Two of these plates, side by side, form a swinging arm in a robot's track suspension. The arm carries a pair of road wheels and works one end of a damper.

Positions are (rearward, up) in mm from the arm's pivot:

- Pivot (0, 0): bush 27 mm outside; a 35 mm shim runs beside it
- Wheel rocker's pin (-114, -89): 12 mm end
- Damper pin (-90, 77): 12 mm end
- Rocker's stop rod (-114, -70): 10 mm end
- Track lugs pass 30 mm below the rocker's pin
- Arm's travel: 15.9° upward
- Load per plate at full travel, from the damper's spring: 0.9 kN at the rocker's pin, 1.7 kN at the damper
- Pin ends must sit without play
- Mud, stones and water
- 600 plates a year

Three load points around a pivot make a bell crank. Cut from 6 mm S355 by laser, it needs no tooling, and the outline can follow the load. The bush's hole is then bored and the pin holes reamed, because a laser-cut hole would let the pins work loose. Powder coating protects the rest.

Material around the pivot reaches a radius of 26 mm, which backs the whole shim. The damper and rocker pins get 13 mm radii, leaving 7 mm round their holes and 17 mm above the lugs.

A slot lightens the lower leg. Near its upper end the leg is about 39 mm deep, with 16 mm cut out. The load there bends it with 900 N × 91 mm; over a section modulus of about 1,300 mm³ that is 63 MPa. The load's 830 N across the leg also bends the two strips beside the slot, each some 11 mm deep: 415 N × 31 mm over about 120 mm³ adds 107 MPa. Together that is 170 MPa, under half the steel's 355 MPa yield.

CAD program (CadQuery, mm):

```python
"""Front bogie plate."""

import math
import cadquery as cq

BELT_T = 11
CLEAT_H = 14
TREAD = BELT_T + CLEAT_H
ROAD_D = 68
BOGIE_PIVOT = (326, 160)
BOGIE_REACH = 114
ROCKER_RISE = 12
ROD_RISE = 19
ROCKER_Z = TREAD + ROAD_D / 2 + ROCKER_RISE
PLATE_T = 6
BUSH_D = 27
PILOT_D, ROD_PILOT_D = 12, 10  # the ends of pins, ties and rods, in reamed holes
LONG_DAMPER = 190
BOGIE_EYE = (236, 237)
BOGIE_DAMPER_TILT = -17


def polar(start, length, angle):
    return start[0] + length * math.cos(math.radians(angle)), start[1] + length * math.sin(math.radians(angle))


def relative(point, origin):
    return (point[0] - origin[0], point[1] - origin[1], *point[2:])


def wraps(circles):
    """For a band that runs anticlockwise round circles (x, y, r): where it meets each, and how far it wraps it. A negative radius is a hollow."""
    normals = [math.degrees(math.atan2(b[1] - a[1], b[0] - a[0]) - math.acos((a[2] - b[2]) / math.dist(a[:2], b[:2])))
               for a, b in zip(circles, circles[1:] + circles[:1])]
    return [(normals[k - 1], (normals[k] - normals[k - 1]) % 360 - 360 * (c[2] < 0)) for k, c in enumerate(circles)]


def outline(circles, origin=(0, 0)):
    """The closed wire of such a band, ready to extrude."""
    circles = [relative(c, origin) for c in circles]
    arcs = [[polar(c, c[2], start + part * sweep) for part in (0, 0.5, 1)] for c, (start, sweep) in zip(circles, wraps(circles))]
    start, middle, end = arcs[0]
    band = cq.Workplane("XY").moveTo(*start).threePointArc(middle, end)
    for start, middle, end in arcs[1:]:
        band = band.lineTo(*start).threePointArc(middle, end)
    return band.close()


ROCKERS = {way: (BOGIE_PIVOT[0] + way * BOGIE_REACH, ROCKER_Z) for way in (-1, 1)}  # -1 front, 1 rear
RODS = {way: (y, z + ROD_RISE) for way, (y, z) in ROCKERS.items()}
BOGIE_EYES = {-1: BOGIE_EYE, 1: polar(BOGIE_EYE, LONG_DAMPER, BOGIE_DAMPER_TILT)}


def link_plate(origin, edge, windows=(), holes=(), thickness=PLATE_T):
    """A cut plate about its pivot: edge and windows run round circles, holes are (diameter, places)."""
    plate = outline(edge, origin).extrude(thickness)
    for window in windows:
        plate = plate.cut(outline(window, origin).extrude(thickness))
    for d, places in holes:
        points = [relative(p, origin) for p in places]
        plate = plate.cut(cq.Workplane("XY").pushPoints(points).circle(d / 2).extrude(thickness))
    return plate


way = -1
hollow = (64, 3, 25)

y, z = BOGIE_PIVOT
edge = [(*ROCKERS[way], 13), (y, z, 26), (*BOGIE_EYES[way], 13), (y + way * hollow[0], z + hollow[1], -hollow[2]), (*RODS[way], 11)]
slot = [(y + way * 88, z - 64, 7), (y + way * 36, z - 29, 8)]

result = link_plate(BOGIE_PIVOT, edge[::-way], [slot], [(BUSH_D, [BOGIE_PIVOT]), (PILOT_D, [ROCKERS[way], BOGIE_EYES[way]]), (ROD_PILOT_D, [RODS[way]])])
```
